The electronics of a spraying drone sit between two flat plates, 37 mm apart. One side of that space needs a guard against spray and fingers. No cable passes on this side.

- Datum: midway between two round aluminium posts, 6 mm in diameter and 80 mm apart, which stand between the plates. Nothing else is there to fix to.
- The plates reach 25 mm outside the posts' centre line.
- Hinge blocks at both ends leave a length of 140 mm, measured 4 mm outside that line.
- A fitter takes it off and puts it back by hand, often, to reach the plugs behind it.
- It carries no load but knocks and its own hold in flight.
- It gets wet with moss-killing solution.
- 40 a year.

Two bare posts and no tools suggest a panel that snaps on. At 40 a year a mould can't pay, so it is printed in nylon powder. PA12 also bends enough for the clips.

The wall is 122 mm long and 1.4 mm thick, and stands 4 mm outside the posts' centres. It is 36.6 mm high, so it slides between the plates with 0.4 mm to spare.

Each post gets two clips, one at the top and one at the bottom, which keep the panel from tilting. A clip is a ring with a 6.2 mm bore, 6 mm high and 1.25 mm thick, joined to the wall by a 4 mm neck. Its mouth is 5 mm wide, so each lip springs 0.5 mm to pass the 6 mm post. The ends stay several millimetres short of the hinge blocks: this is a guard, not a seal.

With a smooth outer face the panel couldn't be taken off by hand: that face lies 19.6 mm inside the plates' edges, and the 9 mm left at each end is too narrow for a fingertip. So the face has a pull tab: an upright fin 3 mm thick, as high as the wall and standing out 18 mm, in line with one post so that one end comes free first. The fin ends 1.6 mm inside the plates' edges, which shield it from knocks.

The model, in FreeCAD:

```python
"""Side panel."""

import FreeCAD as App
import Part
from FreeCAD import Vector

BLOCK_LOW = -17
BLOCK_HIGH = 20
HUB_GAP = BLOCK_HIGH - BLOCK_LOW
SPACER_D = 6
SPACER_ALONG = 40
PANEL_L = 122
PANEL_WALL = 1.4
PANEL_OUT = 4
PANEL_CLIP_H, PANEL_CLIP_MOUTH, PANEL_PLAY = 6, 5, 0.4
PANEL_TAB_T, PANEL_TAB_OUT = 3, 18  # the pull tab, from the wall's outer face


def block(x0, x1, y0, y1, z0, z1):
    return Part.makeBox(x1 - x0, y1 - y0, z1 - z0, Vector(x0, y0, z0))


def panel_wall(height):
    """A wall; y points outward."""
    return block(-PANEL_L / 2, PANEL_L / 2, PANEL_OUT, PANEL_OUT + PANEL_WALL, 0, height)


def clipped_panel():
    """It clips onto the two posts from outside. The origin is midway between their axes, on the lower plate."""
    solids = []
    cuts = []
    for x in (-SPACER_ALONG, SPACER_ALONG):
        for z in (0, HUB_GAP - PANEL_PLAY - PANEL_CLIP_H):
            solids.append(Part.makeCylinder((SPACER_D + 2.7) / 2, PANEL_CLIP_H, Vector(x, 0, z)))
            solids.append(block(x - 2, x + 2, 0, PANEL_OUT, z, z + PANEL_CLIP_H))
        cuts.append(Part.makeCylinder((SPACER_D + 0.2) / 2, HUB_GAP, Vector(x, 0, 0)))
        cuts.append(block(x - PANEL_CLIP_MOUTH / 2, x + PANEL_CLIP_MOUTH / 2, -SPACER_D, 0, 0, HUB_GAP))
    panel = panel_wall(HUB_GAP - PANEL_PLAY).multiFuse(solids).removeSplitter()
    return panel.cut(cuts).removeSplitter()


def make_side_panel():
    """Its pull tab is in line with one post, so that one end comes free first."""
    face = PANEL_OUT + PANEL_WALL
    tab = block(-SPACER_ALONG - PANEL_TAB_T / 2, -SPACER_ALONG + PANEL_TAB_T / 2, face, face + PANEL_TAB_OUT, 0, HUB_GAP - PANEL_PLAY)
    return clipped_panel().fuse(tab).removeSplitter()


result = make_side_panel()
Part.show(result)
```
